Several bolted-on assemblies need strong threads on our vehicle frame, where the walls are only 4 mm thick and the tubes are closed behind. I need a piece that is welded to the wall and gives those threads.

What bolts on is a foot 84 × 56 mm and 8 mm thick. Its four M6 screws stand on a 60 × 34 mm rectangle about the foot's centre and are 16 mm long under the head. The worst foot pulls away from the wall with 1.6 kN.

On the narrowest wall, the foot's centre is 32 mm from the lower edge, which is rounded with an 8 mm radius. Lengthwise there is room for 110 mm. The frame is painted after welding and lives in mud. We use seven per vehicle, 7,000 a year.

A thread cut in the 4 mm wall would hold only four turns of M6. A thicker plate on the wall solves that and needs no access from behind.

The screws come 16 - 8 = 8 mm through the foot. I make the plate 10 mm thick, so all 8 mm is in thread and the wall behind needs no hole. Each screw carries 1.6 / 4 = 0.4 kN, which is little for M6.

The outline is 92 × 48 mm. It stands out 4 mm beyond the foot at the ends, so the weld bead stays clear of the seat. The narrowest wall sets the width: its flat ends 32 - 8 = 24 mm below the foot's centre, and so does the plate. A plate 60 mm wide would stand out 2 mm along the foot's sides too, but it would hang 6 mm over the rounded edge and leave a gap of 2.7 mm there, too wide for a sound bead that keeps the mud out. The 48 mm still leave 24 - 17 - 3 = 4 mm of steel beside each thread; the foot then overhangs the plate by 4 mm along the sides, but 10 mm off the wall, clear of the bead. Corners have an 8 mm radius, so the weld can run round them.

S235 is laser cut, then tapped M6 in four places. It welds to the frame without preheating.

The model, in CadQuery:

```python
"""Nut plate."""

import cadquery as cq

NUT_PLATE_T = 10
POST_BOLTS = [(u, v) for u in (-30, 30) for v in (-17, 17)]

result = (
    cq.Workplane("XY")
    .workplane(offset=-NUT_PLATE_T)
    .rect(92, 48)  # no wider than the flat of the narrowest wall
    .extrude(NUT_PLATE_T)
    .edges("|Z")
    .fillet(8)
    .pushPoints(POST_BOLTS)
    .circle(6 / 2)
    .cutThruAll()
)
```
